Vacuum for a wafer robot's blade, and for a spare tube to the same hand, is switched in the column's foot. One block shall carry both valves, a vacuum switch and the tube fittings.

Datum: middle of the fittings' end, at floor level; x runs away from that end.

1. Floor: M4 threads at (38, -12) and (51, 2).
2. A curved cover, 118.5 inside radius, is centred at x = -60.
3. Three M5 fittings, 8 across: supply in the middle, wafer line at +y, spare line at -y.
4. Two valves, 10 wide and 50 long, mounted on top by two M3 screws 11 apart. Each has three ports in a row, 11 apart: vent, vacuum, outlet. The vent opens to the air.
5. The switch has an M5 thread, is 13 across, and reads the wafer line.
6. Vacuum: 0.8 bar below atmosphere. No leaks between lines.
7. 200 a year.

I put the fittings 11 mm apart, the same as the valves' ports. Each line is then one straight 4.2 mm hole from its fitting, 8 mm above the floor, and short 2 mm holes go up to the valves. Every long hole ends blind, so there are no plugs to leak.

The valves sit side by side at x = 16 and 28, the second turned round, so one outlet falls on the +y line and the other on the -y line. Each vent then lies above the other valve's line. It stops about 2 mm short of that line and leaves through a 1.5 mm hole in the block's side.

The wafer line runs on to x = 42, under the switch's thread at x = 41.

The block is 56 x 36 x 18 mm, milled from 6061 plate, with the passages drilled in a jig. At 56 mm its far corners just clear the curved cover. The two M4 screws are counterbored and stand clear of all passages.

The model, in CadQuery:

```python
"""Valve manifold."""

import cadquery as cq

PITCH = {3: 0.5, 4: 0.7, 5: 0.8, 6: 1.0}
CLEAR = {3: 3.4, 4: 4.5, 5: 5.5, 6: 6.6}
COUNTERBORE = {3: 6, 4: 8, 5: 9.5, 6: 11}
MANIFOLD_L = 56
MANIFOLD_W = 36
MANIFOLD_H = 18
MANIFOLD_PORT, MANIFOLD_PORT_Z, VALVE_X, VALVE_SCREW, SENSOR_X = 11, 8, (16, 28), 5.5, 41
VENT_Z = 14.5
MANIFOLD_SCREWS = [(38, -12), (51, 2)]


def section(profile, face, points):
    """Round pieces turned from corners (d, z), at points on a face."""
    tool = (
        cq.Workplane("XZ")
        .polyline([(d / 2, z) for d, z in profile])
        .close()
        .revolve(360, (0, 0, 0), (0, 1, 0))
        .val()
    )
    return face.pushPoints(points).eachpoint(lambda loc: tool.moved(loc), True)


def drill(d, depth, face, points, blind=False):
    return section([(0, 0), (d, 0), (d, -depth), (0, -depth - 0.3 * d * blind)], face, points)


def tap(m, depth, face, points):
    """A tapped hole; a blind one is drilled four pitches deeper than its thread."""
    core, end = m - PITCH[m], depth + 4 * PITCH[m]
    return section(
        [(0, 0), (m, 0), (m, -depth), (core, -depth), (core, -end), (0, -end - 0.3 * core)], face, points
    )


MANIFOLD_PORTS = [(y, 0) for y in (0, MANIFOLD_PORT, -MANIFOLD_PORT)]  # inlet, blade, spare
VALVE_SCREWS = [(x, y) for x in VALVE_X for y in (-VALVE_SCREW, VALVE_SCREW)]

top = cq.Workplane("XY", origin=(0, 0, MANIFOLD_H))
side = cq.Workplane(cq.Plane(origin=(0, 0, MANIFOLD_PORT_Z), xDir=(0, 1, 0), normal=(-1, 0, 0)))

block = (
    cq.Workplane("XY")
    .box(MANIFOLD_L, MANIFOLD_W, MANIFOLD_H, centered=(False, True, False))
    .edges("|Z")
    .fillet(1.5)
    .faces(">Z")
    .workplane(origin=(0, 0, MANIFOLD_H))
    .pushPoints(MANIFOLD_SCREWS)
    .cboreHole(CLEAR[4], COUNTERBORE[4], 4.5)
)

block = block.cut(drill(5, 6, side, MANIFOLD_PORTS))
for port, end in zip(MANIFOLD_PORTS, (VALVE_X[1], SENSOR_X, VALVE_X[1])):
    block = block.cut(drill(4.2, end + 1, side, [port], blind=True))
block = block.cut(
    drill(
        2,
        MANIFOLD_H - MANIFOLD_PORT_Z,
        top,
        [(VALVE_X[0], 0), (VALVE_X[0], MANIFOLD_PORT), (VALVE_X[1], 0), (VALVE_X[1], -MANIFOLD_PORT)],
    )
)
for x, way in zip(VALVE_X, (-1, 1)):  # each valve's third port opens to the air
    front = cq.Workplane(cq.Plane(origin=(x, way * MANIFOLD_W / 2, VENT_Z), xDir=(1, 0, 0), normal=(0, way, 0)))
    block = block.cut(drill(2, MANIFOLD_H - VENT_Z + 1.5, top, [(x, way * MANIFOLD_PORT)], blind=True))
    block = block.cut(drill(1.5, MANIFOLD_W / 2 - MANIFOLD_PORT, front, [(0, 0)]))
block = block.cut(tap(5, 6, top, [(SENSOR_X, MANIFOLD_PORT)]))
block = block.cut(tap(3, 6, top, VALVE_SCREWS))

result = block
```
